An electrical module hangs on the side of a robot's tool plate and must come off towards the robot while the tool stays bolted on. This part carries it.

Datum: the plate's flat side (x = 0, outward negative), its middle (y = 0) and the plate's lower face (z = 0, up).

- Plate: M5 threads, full for 8 mm, at y = ±24, z = 11 and 29; 4 mm dowels at y = ±12, z = 11, standing out 6 mm.
- Module: 133 mm wide and 50 mm high, with its top at z = 37; its back lies at x = −22.5. A tongue, 91.8 mm wide, reaches 18 mm inward with its top at z = 3. M6 screws come up through it at x = −12.5, y = ±36, and rise 10.5 mm past its top.
- Two air ports' axes cross x = 0 at z = 20: one at y = 72.4, leaning 44° from the outward normal towards +y, one at y = −89.4, leaning 50° towards −y. Keep 15 mm round each clear.
- Height available: 40 mm.
- Load: 57 N upward, 26 mm beyond the module's back; module 0.75 kg at 3 g, its centre of mass about 32 mm beyond its back.
- Splash; 400 a year; low mass.

The loads are small, so mass and access decide the shape. It is milled from 6061-T6 and anodised black; at 400 a year a casting die would not pay.

A ledge 92 mm wide and 3 mm deep in the underside takes the tongue with 0.2 mm of play. The upward push presses the tongue into the ledge, and the two M6 screws hold the tipping. At 3 g the module adds 0.75 × 3 × 9.81 = 22 N, so together they carry (57 × 26 + 22 × 32) / 10 = 219 N, which is little for M6.

Four M5 screws sit in 10.5 mm deep counterbores, which leaves 12 mm under their heads and keeps them clear of the module's back. Dowel holes are reamed 4.05 mm to slip on.

The corner by the air port at +y is cut away, leaving an ear 7 mm thick whose nearest corner stays 17 mm from the port's axis. A pocket of 30 × 16 mm, 17 mm deep, takes mass out between the screws and leaves a 5.5 mm floor.

CAD program (CadQuery, mm):

```python
"""Adapter."""

import cadquery as cq

PITCH = {3: 0.5, 4: 0.7, 5: 0.8, 6: 1.0, 8: 1.25, 10: 1.5}
TAP_DRILL = {3: 2.5, 4: 3.3, 5: 4.2, 6: 5.0, 8: 6.8, 10: 8.5}
CLEARANCE = {3: 3.4, 4: 4.5, 5: 5.5, 6: 6.6, 8: 9.0}
COUNTERBORE = {4: 7.5, 5: 9.5, 6: 11, 8: 14}
TAP_LEAD = 3  # pitches at a tap's tip that cut no full thread
LEAD = 0.3  # lead-in of small holes
EDGE = 0.5  # lead-in of the ledge; inside corners get so much more radius
REAM_STOCK, REAM_PAST = 0.2, 0.6  # a reamed hole is drilled smaller and deeper
PIN_D = 4
PIN_ROOM = 7
DOWEL_SLIP = 0.05
ADAPTER_T, ADAPTER_H, ADAPTER_CORNER, ADAPTER_EDGE = 22.5, 37, 5, 0.8
EAR_T, EAR_Y, EAR_CORNER, NOTCH_Y = 7, 65, 3, (47.5, 56)  # the corner that is cut away for a port
ADAPTER_M = 5
ADAPTER_GRIP = 12
ADAPTER_SCREWS = [(y, z) for z in (11, 29) for y in (-24, 24)]
ADAPTER_PINS = [(-12, 11), (12, 11)]
ADAPTER_POCKET = (30, 16, 17, 25)  # weight relief: length, height, depth, centre
LEDGE_W = 92
LEDGE_DEPTH = 3
LEDGE_M, LEDGE_SCREW_L, LEDGE_SINK, LEDGE_X, LEDGE_Y = 6, 20, 6.5, 10, 36
MODULE_W = 133
MODULE_DROP = 13
TONGUE_H = MODULE_DROP + LEDGE_DEPTH


def facing(way, x):
    """A workplane whose z axis looks along +x or -x."""
    return cq.Workplane(cq.Plane(origin=(x, 0, 0), xDir=(0, way, 0), normal=(way, 0, 0)))


def under(x, y, z=0):
    """A workplane whose z axis looks down."""
    return cq.Workplane(cq.Plane(origin=(x, y, z), xDir=(1, 0, 0), normal=(0, 0, -1)))


def led_holes(body, place, points, d, depth, lead=LEAD):
    return body.copyWorkplane(place).pushPoints(points).cskHole(d, d + 2 * lead, 90, depth)


def tapped_holes(body, place, points, m, thread, drilled):
    body = led_holes(body, place, points, m, thread)
    return body.copyWorkplane(place).pushPoints(points).hole(TAP_DRILL[m], drilled)


def reamed_holes(body, place, points, d, depth, fit=0):
    body = led_holes(body, place, points, d + fit, depth)
    return body.copyWorkplane(place).pushPoints(points).hole(d - REAM_STOCK, depth + REAM_PAST)


def blind_depths(m, engaged):
    """How deep a blind hole is tapped and drilled for a screw that goes so far in."""
    return engaged + TAP_LEAD * PITCH[m], engaged + (TAP_LEAD + 2) * PITCH[m]


def rounded_prism(corners, height):
    body = cq.Workplane("XY").polyline([corner[:2] for corner in corners]).close().extrude(height)
    for x, y, radius in corners:
        if radius:
            body = body.edges(cq.selectors.NearestToPointSelector((x, y, height / 2))).fillet(radius)
    return body


def adapter_corners():
    """The adapter in plan: x, y and the corner's radius."""
    ear = EAR_T - ADAPTER_T
    return [(0, -MODULE_W / 2, ADAPTER_CORNER), (0, NOTCH_Y[0], 0), (ear, NOTCH_Y[1], ADAPTER_CORNER + EDGE),
            (ear, EAR_Y, EAR_CORNER), (-ADAPTER_T, EAR_Y, 0), (-ADAPTER_T, -MODULE_W / 2, 0)]


length, height, depth, centre = ADAPTER_POCKET
adapter = rounded_prism(adapter_corners(), ADAPTER_H).faces(">Z").edges().chamfer(ADAPTER_EDGE)

# the ledge that takes the module's tongue
half = LEDGE_W / 2
ledge = (
    cq.Workplane("YZ")
    .polyline([(-half - EDGE, 0), (half + EDGE, 0), (half, EDGE), (half, LEDGE_DEPTH), (-half, LEDGE_DEPTH), (-half, EDGE)])
    .close()
    .extrude(-ADAPTER_T)
)
adapter = adapter.cut(ledge)
adapter = tapped_holes(
    adapter, under(LEDGE_X - ADAPTER_T, 0, LEDGE_DEPTH), [(0, -LEDGE_Y), (0, LEDGE_Y)],
    LEDGE_M, *blind_depths(LEDGE_M, LEDGE_SCREW_L + LEDGE_SINK - TONGUE_H)
)

back = facing(-1, -ADAPTER_T)
adapter = led_holes(adapter, back, ADAPTER_SCREWS, COUNTERBORE[ADAPTER_M], ADAPTER_T - ADAPTER_GRIP)
adapter = adapter.copyWorkplane(back).pushPoints(ADAPTER_SCREWS).hole(CLEARANCE[ADAPTER_M], ADAPTER_T)
adapter = reamed_holes(adapter, facing(1, 0), ADAPTER_PINS, PIN_D, PIN_ROOM, DOWEL_SLIP)

pocket = (
    cq.Workplane("YZ", origin=(-ADAPTER_T, 0, centre))
    .rect(length, height)
    .extrude(depth)
    .edges("|X")
    .fillet(ADAPTER_CORNER + EDGE)
)
adapter = adapter.cut(pocket)

result = adapter
```
